A gas strut that lifts a hood pivots on the inside of a 1.5 mm stainless wall, at a 6.2 mm hole. The strut's eye is 3 mm thick with a 6.1 mm bore, and its mid-plane must run 15.7 mm from the wall's inner face. Design the pivot. The strut pushes with 90 N, up to about 120 N when compressed, parallel to the wall, and swings through 75° each time the hood opens. It must come off for replacement. Splashes and solvent vapour reach it. Each machine has two, so 400 a year are needed.

The load stands well off a thin wall, so the base matters more than the pin. I turn it in one piece from 25.4 mm bar in 304 stainless, which welds to the wall and does not rust.

A 6 mm spigot locates it in the hole and ends flush with the far side. A flange 25 mm across and 2 mm thick spreads the moment, 120 x 15.7 = 1.9 N m, over far more sheet than the shank alone would. The shank is 9 mm thick up to 14 mm from the wall. Just above the flange it sees 120 x 13.7 / 71.6 = 23 MPa.

Its shoulder sets the eye's distance. The 6 mm journal is 3.4 mm long, which gives the eye 0.4 mm of play, and a groove 5 mm across takes a snap-on retaining clip.

The model, in CadQuery:

```python
"""Long pin."""

import cadquery as cq

T = 1.52
PIN_D = 6
PIN_LONG = 14
JOURNAL = 3.4

# Half section (r, z): spigot, collar, journal, groove for a DIN 6799 5 clip. The long pin's flange spreads its load over the wall.
r, groove = PIN_D / 2, PIN_LONG + JOURNAL
profile = [
    (r, -T),
    (r, 0),
    (12.5, 0),
    (12.5, 2),
    (4.5, 2),
    (4.5, PIN_LONG),
    (r, PIN_LONG),
    (r, groove),
    (2.5, groove),
    (2.5, groove + 0.75),
    (r, groove + 0.75),
    (r, groove + 2.5),
]

result = (
    cq.Workplane("XZ")
    .polyline([(0, profile[0][1]), *profile, (0, profile[-1][1])])
    .close()
    .revolve(360, (0, 0, 0), (0, 1, 0))
)
```
